A row of magnets hangs on posts from two lifting crossheads and must be free to rise 8 mm when it meets an obstacle. Each post stands on the row's steel yoke, held by an M5 screw from below, and passes through a 10.2 mm hole in a 12 mm thick aluminium crosshead, whose underside is 8 mm above the yoke at rest. Its top carries a spring plate, held by another M5 screw, 35 mm above the crosshead. The magnets pull each post down with up to 575 N, of which the spring takes 295 N; the hole's centre may lie 0.6 mm off the post's, all of it is in sea water, in metal contact with zinc anodes on the yoke, and 240 are needed a year.

One shoulder does the main work. Below it the post is 9 mm thick for 20 mm, the crosshead's 12 plus the 8 of travel; above it 12 mm thick for 35 mm. The pull draws the shoulder down onto the crosshead, and an obstacle lifts it off.

The 9 mm neck has 0.6 mm of play all round in its hole, so it slides even when the crosshead sits off centre. The shoulder then still covers the hole's rim and presses with 280 N on about 20 mm², or 14 MPa.

Both ends are tapped M5, 10 mm deep. Round the thread the neck keeps 44 mm², so 575 N gives 13 MPa.

Bright 316 bar of 12 mm needs turning only at the neck. Alone it could pit in sea water, but with the zinc anodes the sliding surface stays free of rust.

The model, in build123d:

```python
"""Hanger post, upright about z. Heights count from the steel plate that the magnets pull on, so the post's foot, on the yoke, is at z = 44."""

import math
from collections import namedtuple
from build123d import *

UP, DOWN = (0, 0, 1), (0, 0, -1)
COARSE = {3: 0.5, 4: 0.7, 5: 0.8, 6: 1.0, 8: 1.25, 10: 1.5}  # ISO 261
EDGE = 0.5  # lead-in chamfer
Holes = namedtuple("Holes", "name at way d depth through pitch sink ream flat pointed", defaults=(False, None, None, False, False, False))


def tapped(name, at, way, size, depth, through=False, pitch=None):
    return Holes(name, at, way, size, depth, through, pitch or COARSE[size])


def core_drill(holes):
    """Diameter and depth of the hole that is drilled for a thread."""
    d = holes.d - holes.pitch
    return (round(d, 1) if d < 13 else math.floor(2 * d) / 2), holes.depth + (0 if holes.through else 2 * holes.pitch)


def pilot_drill(holes):
    """Diameter and depth of the hole that is drilled for a reamer."""
    return round(holes.d - (0.2 if holes.d < 13 else 0.5), 1), holes.depth + 0.6


def steps(start, *lands):
    """Half outline (radius, z) of a turned face: each land is a diameter and the z at which it ends."""
    points = []
    for d, end in lands:
        points += [(d / 2, start), (d / 2, end)]
        start = end
    return points


def broken(points, side=1, edge=EDGE):
    """The outline with a lead-in on each corner that stands out; side is 1 for an outside, -1 for a bore."""
    def in_groove(k):
        k -= k % 2
        return 0 < k < len(points) - 2 and all(side * (points[n][0] - points[k][0]) > 0 for n in (k - 1, k + 2)) and points[k + 1][1] - points[k][1] < 8

    out = []
    for k, (r, z) in enumerate(points):
        beside = k + (1 if k % 2 else -1)
        rise = side * (r - points[beside][0]) if 0 <= beside < len(points) else math.inf
        c = 0 if rise < math.inf and in_groove(beside) else min(edge, round(0.2 * rise, 1))
        if c <= 0:
            out.append((r, z))
        else:
            out += [(r, z - c), (r - side * c, z)] if k % 2 else [(r - side * c, z), (r, z + c)]
    return out


def section(outside, bore=None):
    """The half section of a round piece, to be revolved about z."""
    bore = bore or [(0, outside[0][1]), (0, outside[-1][1])]
    return Face(Wire.make_polygon([(r, 0, z) for r, z in [*outside, *reversed(bore)]]))


def drill(*patterns):
    """Cuts patterns of holes in the piece that is being built; threads are plain, at their major diameter."""
    for holes in patterns:
        wall = [(holes.d / 2, -1), (holes.d / 2, holes.depth)]
        if holes.sink:
            wall[:1] = [(holes.sink / 2, -1), (holes.sink / 2, 0), (holes.d / 2, (holes.sink - holes.d) / 2)]
        if holes.pitch and not holes.through or holes.ream and holes.pointed:
            d, depth = core_drill(holes) if holes.pitch else pilot_drill(holes)
            wall += [(d / 2, holes.depth), (d / 2, depth)]
        point = holes.pointed * wall[-1][0] / math.tan(math.radians(59))
        tool = Solid.revolve(section(wall, [(0, -1), (0, wall[-1][1] + point)]), 360, Axis.Z)
        with Locations(*[Plane(origin=at, z_dir=holes.way) for at in holes.at]):
            add(tool, mode=Mode.SUBTRACT)


MAGNET_GAP = 11
MAGNET_BLOCK = (52, 28, 25)
YOKE_T = 8
YOKE_Z = MAGNET_GAP + MAGNET_BLOCK[2]
YOKE_TOP = YOKE_Z + YOKE_T
ROW_GIVE = 8
CROSSHEAD = (60, 30, 12)
CROSSHEAD_Z = (YOKE_TOP + ROW_GIVE, YOKE_TOP + ROW_GIVE + CROSSHEAD[2])
SPRING_FITTED = 35
POST_D = 12
POST_NECK = 9
POST_TOP = CROSSHEAD_Z[1] + SPRING_FITTED
POST = broken(steps(YOKE_TOP, (POST_NECK, CROSSHEAD_Z[1]), (POST_D, POST_TOP)), edge=0.3)
POST_HOLES = [tapped("spring plate screw", [(0, 0, POST_TOP)], DOWN, 5, 10), tapped("yoke screw", [(0, 0, YOKE_TOP)], UP, 5, 10)]

with BuildPart() as post:
    revolve(section(POST), Axis.Z)
    drill(*POST_HOLES)

result = post.part
```
